Wanted: 1,200,000 battery contacts a year, one design for both a toy that takes button cells and its remote that takes AAA cells. Each slides into a plastic slot 9.1 mm deep, 7.3 mm wide at the mouth and 7.1 mm at the bottom, with a 3.1 mm slit beyond it for a soldered lead 0.6 mm thick, and must bridge about 2 mm from the slot's back wall to the cell. Measured from the slot's bottom, the cell's axis lies at 4.8 mm in the toy (end face 8.4 mm across) and at 3.6 mm in the remote (pip 3.7 mm across), the press must stay between 0.6 and 1.6 N over all cell lengths (AAA 43.3 to 44.5 mm, three button cells in a row 15 to 16.2 mm, with a contact at each end), the current is up to 0.1 A, and the contact must not creep out when cells are changed.

A spring that must also conduct and take solder, in this number, is a progressive stamping: 0.15 mm stainless spring steel 301, in a spring temper that yields above 1300 MPa, nickel-plated because bare stainless takes solder badly.

The plate is 9 × 7 mm. A tongue 6 mm long is cut from its middle and bent out 31°, so its free tip stands 3.35 mm from the plate's back. Pressed back by a cell, the tip lies about 2 mm from the plate's inner end, within the AAA pip and the button cell's face. It tapers from 3.6 to 1 mm, so the bending stress stays more even. At the root, 1.6 N × 6 mm / 0.0135 mm³ = 710 MPa. The plate's two sides beside the tongue, each 1.3 mm wide, carry the same moment and see up to 1.6 N × 6 mm / 0.00975 mm³ = 985 MPa, which is why the steel needs its spring temper.

The plate's sides bend about as much as the tongue, and its outer end lifts until it meets the slot. With both counted, at 190 GPa, a 0.2 mm strip would be too stiff: its tip would take 2.4 N per mm, and the cell lengths move each tip 0.6 mm, so the press would change by at least 1.4 N where 1 N is allowed. A 0.12 mm strip would be too soft, and press the shortest cells with only about 0.3 N. At 0.15 mm the tip takes 1.0 N per mm, and about 1.2 N per mm once the outer end has met the slot.

The tongue must also start further out than it sits: formed at 17°, where the longer cells hold it, it would not reach the shorter ones. From 31° the cells of both products press its tip back by 0.7 to 1.4 mm, with about 0.7 to 1.5 N.

That leaves only about 0.1 N at either end, and the slot's play counts in it. So the press is still to be measured on formed samples in both slots before the stamping die is made. If it lies too low or too high, the tongue's angle is corrected, by a degree for each 0.1 N.

Two barbs make the plate 7.4 mm wide near its inner end, where the slot is just under 7.2 mm, so each bites about 0.1 mm into the plastic. The 2.2 mm tab has a 0.9 mm hole for the lead.

CAD program (CadQuery, mm):

```python
"""Contact. A plate with a tapered spring tongue, a solder tab, and two barbs that bite into its slot."""

import math
import cadquery as cq

CONTACT_T, CONTACT_L, CONTACT_W, BARB, BARB_X = 0.15, 9, 7, 0.2, 2
TAB_L, TAB_W, TAB_HOLE = 4.5, 2.2, 0.9
TONGUE_ROOT = 8
TONGUE_L = 6
TONGUE_W = 3.6
TONGUE_TIP_W = 1
TONGUE_GAP = 0.4
TONGUE_R = 0.8
TONGUE_ANGLE = 31  # free, as it is formed; the longer cells press it back to about 17


def contact_outline():
    half, tab = CONTACT_W / 2, TAB_W / 2
    edge = [(-TAB_L, tab), (0, tab), (0, half), (BARB_X - 1, half), (BARB_X, half + BARB), (BARB_X + 0.1, half), (CONTACT_L, half)]
    return [(x, -y) for x, y in edge] + edge[::-1]


tongue_start = TONGUE_ROOT - TONGUE_L - math.radians(TONGUE_ANGLE) * (TONGUE_R + CONTACT_T / 2)
slot_start = tongue_start - TONGUE_GAP
plate = (
    cq.Workplane("XY")
    .polyline(contact_outline())
    .close()
    .moveTo(slot_start, 0)
    .rect(TONGUE_ROOT - slot_start, TONGUE_W + 2 * TONGUE_GAP, centered=(False, True))
    .moveTo(TAB_W / 2 - TAB_L, 0)
    .circle(TAB_HOLE / 2)
    .extrude(CONTACT_T)
    .edges("|Z and <X")
    .fillet(0.6)
    .edges("|Z and >X")
    .fillet(0.4)
    .edges("|Z")
    .edges(cq.selectors.BoxSelector((-0.1, -CONTACT_W, -1), (0.1, CONTACT_W, 1)))
    .fillet(0.4)
)

bend_z = CONTACT_T + TONGUE_R
bend = (
    cq.Workplane("YZ", origin=(TONGUE_ROOT, 0, 0))
    .rect(TONGUE_W, CONTACT_T, centered=(True, False))
    .revolve(TONGUE_ANGLE, (0, bend_z), (1, bend_z))
)

tip = TONGUE_ROOT - TONGUE_L
taper = [(TONGUE_ROOT, -TONGUE_W / 2), (TONGUE_ROOT, TONGUE_W / 2), (tip, TONGUE_TIP_W / 2), (tip, -TONGUE_TIP_W / 2)]
tongue = (
    cq.Workplane("XY")
    .polyline(taper)
    .close()
    .extrude(CONTACT_T)
    .rotate((TONGUE_ROOT, 0, bend_z), (TONGUE_ROOT, 1, bend_z), TONGUE_ANGLE)
)

result = plate.union(bend).union(tongue)
```
